A hand lever locks each folding arm of a spraying drone in its open position. It turns on a fixed 6 mm pin and hooks a second 6 mm pin on the arm, 28 mm farther out along it; both pins lie 35 mm from the arm's centre line, in slots 7.4 mm wide. The arm is 49 mm across at the hinge and 40 mm farther out. A rubber seal and the rotor together pull the pins apart with up to 1.2 kN, and this pull must never open the lock. A coil spring of 0.8 mm wire, 7 mm across and 13.5 mm long when fitted, stands 14 mm beyond the pivot, away from the arm, and pushes outward from 10.5 mm inward of it. A proximity switch with 1 mm range looks outward from 9 mm inward of the pivot, 5 mm nearer the arm, and must see the lever only when shut. Gloved fingers open it by 20°, where it stops on the floor of the pivot's slot, 9 mm inward of the pivot. It lives in spray and mud; 80,000 a year.

The hook, toe, spring peg and finger paddle lie in one flat shape with a wide end, which investment casting gives in one piece. Stainless 420 resists the spray and hardens, so the throat doesn't wear under the pin.

The throat leans 7° past dead centre. The pull then acts on a lever of 28 x sin 7° = 3.4 mm that shuts the hook. To open it, the arm must first be pressed into its seal.

The body is 6.8 mm thick, 0.3 mm clear on each side in the slots. Beside the throat it is 16 mm wide. There 1.2 kN, acting 11 mm off the middle, gives 11 MPa of tension and 46 of bending. The pivot hole and the throat are machined to 6.1 mm, since a casting wouldn't hold that fit.

The toe stops 0.6 mm from the switch. The paddle, 22 mm wide, ends 96 mm from the pivot. It stands 20 mm off the arm, 22 mm at its edges, so that a gloved finger, about 17 mm thick, gets behind it. On a straight lever, in line with the pins, it would stand only 11 mm off, 6 mm too close; so the lever leans outward from the hook to the paddle.

The model, in FreeCAD:

```python
"""Latch lever. x = 0 is the arm's centre line, and the lever lies at -x; z runs outward along the arm, with the pivot at -8."""

import math
import FreeCAD as App
import Part
from FreeCAD import Vector

LATCH_PIVOT = (-35, -8)
LATCH_CATCH = (-35, 20)
LATCH_PIN_D = 6
LATCH_T = 6.8
PAST_CENTRE = 7  # the shut hook lies so many degrees past dead centre, 0.2 behind its crest: the arm's pull draws it shut on a lever of 3.4
SPRING_X = -49
SPRING_Z = -18.5
SPRING_FITTED = 13.5
LATCH_OUTLINE = [(-42.2, -15.2, 0.6), (-33, -14.6, 1), (-31.8, -16.4, 0.5), (-29, -16.4, 0.8), (-28.5, -2, 5), (-38, 7, 5), (-37, 21.5, 2.5), (-29, 22, 2.5), (-27.5, 25.5, 1.5),
                 (-41, 54, 6), (-40, 88, 1.5), (-44, 88, 1.5), (-46.5, 54), (-54, 27, 10), (-54, -5, 1), (-43, -5, 1.5)]


def corner_arcs(points, y=0):
    """Start, middle and end of the arc at each corner (x, z, radius) of a polygon."""
    spots, arcs = [Vector(p[0], y, p[1]) for p in points], []
    for k, (p, b) in enumerate(zip(points, spots)):
        u, v = (spots[k - 1] - b).normalize(), (spots[(k + 1) % len(spots)] - b).normalize()
        r, half = p[2] if len(p) > 2 else 0, u.getAngle(v) / 2
        arcs.append((b + u * (r / math.tan(half)), b + (u + v).normalize() * (r / math.sin(half) - r), b + v * (r / math.tan(half))) if r else (b, b, b))
    return arcs


def outline(points, y=0):
    """The face of a polygon with corners (x, z) or (x, z, radius)."""
    arcs, edges = corner_arcs(points, y), []
    for (a, m, b), following in zip(arcs, arcs[1:] + arcs[:1]):
        if (b - a).Length > 1e-6:
            edges.append(Part.Arc(a, m, b).toShape())
        if (following[0] - b).Length > 1e-6:
            edges.append(Part.LineSegment(b, following[0]).toShape())
    return Part.Face(Part.Wire(edges))


def tan(degrees):
    return math.tan(math.radians(degrees))


def side_slab(points, y0, y1):
    """An outline in x and z, extruded from y0 to y1."""
    return outline(points, y0).extrude(Vector(0, y1 - y0, 0))


def latch_casting():
    paddle = [(-41.3, 56, 1), (-40.5, 87.5, 1.2), (-43.5, 87.5, 1.2), (-44.5, 56, 1)]  # the lever stands 20 off the arm here, for a gloved finger of 17
    lever = side_slab(LATCH_OUTLINE, -LATCH_T / 2, LATCH_T / 2)
    z0, z1 = SPRING_Z + SPRING_FITTED + 1, SPRING_Z + SPRING_FITTED - 2.5
    post = Part.makeCone(4.6 / 2, 4.6 / 2 - (z0 - z1) * tan(10), z0 - z1, Vector(SPRING_X, 0, z0), Vector(0, 0, -1))
    return lever.fuse(side_slab(paddle, -11, 11)).fuse(post).removeSplitter()


LATCH_BORE, THROAT_L = LATCH_PIN_D + 0.1, 10


def throat():
    """The hook's straight throat, whose round end seats the catch pin."""
    r, turn = LATCH_BORE / 2, math.radians(PAST_CENTRE)
    seat = Vector(LATCH_CATCH[0], -LATCH_T, LATCH_CATCH[1] - (LATCH_BORE - LATCH_PIN_D) / 2)
    along = Vector(math.cos(turn), 0, -math.sin(turn))
    across = Vector(math.sin(turn), 0, math.cos(turn)) * r
    mouth = seat + along * THROAT_L
    wire = Part.Wire([
        Part.Arc(seat + across, seat - along * r, seat - across).toShape(),
        Part.LineSegment(seat - across, mouth - across).toShape(),
        Part.Arc(mouth - across, mouth + along * r, mouth + across).toShape(),
        Part.LineSegment(mouth + across, seat + across).toShape(),
    ])
    return Part.Face(wire).extrude(Vector(0, 2 * LATCH_T, 0))


pivot = Part.makeCylinder(LATCH_BORE / 2, 2 * LATCH_T, Vector(LATCH_PIVOT[0], -LATCH_T, LATCH_PIVOT[1]), Vector(0, 1, 0))
latch = latch_casting().cut(throat()).cut(pivot)

result = latch.removeSplitter()
Part.show(result)
```
